- 1,500 a year, for the swing drive of a palletizing robot: this gear takes the motor pinion's torque to the hollow input shaft of the main gearbox.
- Datum: the end face of that input shaft, 170 mm across. Heights are above it.
- The shaft has a centring spigot, 120 mm across and 8 mm high, and six M8 threads on a 146 mm circle.
- The motor pinion has 20 teeth of module 2.5. Its axis is 160 mm from the shaft's, and its teeth stand from 12 to 40 mm.
- A fixed pipe, 100 mm across, passes through the middle.
- The housing's roof is at 61 mm, out to a radius of 150 mm.
- Torque on this gear: 87 N m rated, 218 N m at peak. Speed: up to 660 rpm, both ways.
- It runs in grease.

Centre distance and pinion fix the tooth count: 2 × 160 / 2.5 − 20 = 108, so the gear is 275 mm over its teeth. The teeth stand from 14 to 38 mm, which leaves the pinion 2 mm over at each side for errors of height.

At peak the tooth force is 218 / 0.135 = 1,610 N. On a 24 mm face that bends the tooth with about 60 MPa, which is little for case-hardened 16MnCr5. The hard flank is there for wear.

The blank is a ring, turned and then hobbed. Its 120 mm bore sits on the spigot and clears the pipe by 10 mm all round. A hub of 170 mm, as wide as the shaft's face, lifts the teeth to the pinion. Six M8 screws pass through the full 38 mm. At 24 kN each and a friction of 0.15 they grip about 1,580 N m, so no key is needed.

The model, in CadQuery:

```python
"""Centre gear."""

from math import acos, cos, pi, radians, sin, tan
import cadquery as cq

LEAD = 0.5  # lead-in chamfer
BACKLASH = 0.08  # off each gear's tooth

HUB, HUB_END = 170, 14
OUTSIDE, LENGTH = 275, 38
BORE = 120
MODULE, TEETH = 2.5, 108
BOLT_PCD, BOLTS, BOLT_CLEARANCE = 146, 6, 9


def polar(radius, angle):
    return radius * cos(radians(angle)), radius * sin(radians(angle))


def flank(module, teeth):
    """Radius and half angle along a 20 degree involute tooth, from root to tip."""
    r, involute = module * teeth / 2, lambda a: tan(a) - a
    base, half = r * cos(radians(20)), (pi * module / 2 - BACKLASH) / (2 * r) + involute(radians(20))
    return [(q, half - involute(acos(min(base / q, 1)))) for q in (r + module * k for k in (-1.25, -0.65, 0.15, 1.02))]


def tooth_gap(side, teeth, z, height):
    """The gap after the tooth on +x."""
    left = [(q * cos(a), q * sin(a)) for q, a in side]
    right = [(q * cos(2 * pi / teeth - a), q * sin(2 * pi / teeth - a)) for q, a in side]
    return (
        cq.Workplane("XY", origin=(0, 0, z))
        .moveTo(*left[1])
        .threePointArc(left[2], left[3])
        .lineTo(*polar(side[-1][0] * 1.03, 180 / teeth))
        .lineTo(*right[3])
        .threePointArc(right[2], right[1])
        .lineTo(*right[0])
        .lineTo(*left[0])
        .close()
        .extrude(height)
    )


blank = (
    cq.Workplane("XZ")
    .polyline([
        (BORE / 2 + LEAD, 0),
        (HUB / 2 - LEAD, 0),
        (HUB / 2, LEAD),
        (HUB / 2, HUB_END),
        (OUTSIDE / 2 - LEAD, HUB_END),
        (OUTSIDE / 2, HUB_END + LEAD),
        (OUTSIDE / 2, LENGTH - LEAD),
        (OUTSIDE / 2 - LEAD, LENGTH),
        (BORE / 2 + LEAD, LENGTH),
        (BORE / 2, LENGTH - LEAD),
        (BORE / 2, LEAD),
    ])
    .close()
    .revolve(360, (0, 0, 0), (0, 1, 0))
)

wheel = (
    blank.faces(">Z")
    .workplane(origin=(0, 0, LENGTH))
    .polarArray(BOLT_PCD / 2, 0, 360, BOLTS)
    .hole(BOLT_CLEARANCE)
)

gap = tooth_gap(flank(MODULE, TEETH), TEETH, HUB_END - 0.5, LENGTH - HUB_END + 1).val()
gaps = cq.Workplane("XY").polarArray(0, 0, 360, TEETH).eachpoint(lambda loc: gap.moved(loc))

result = wheel.cut(gaps)
```
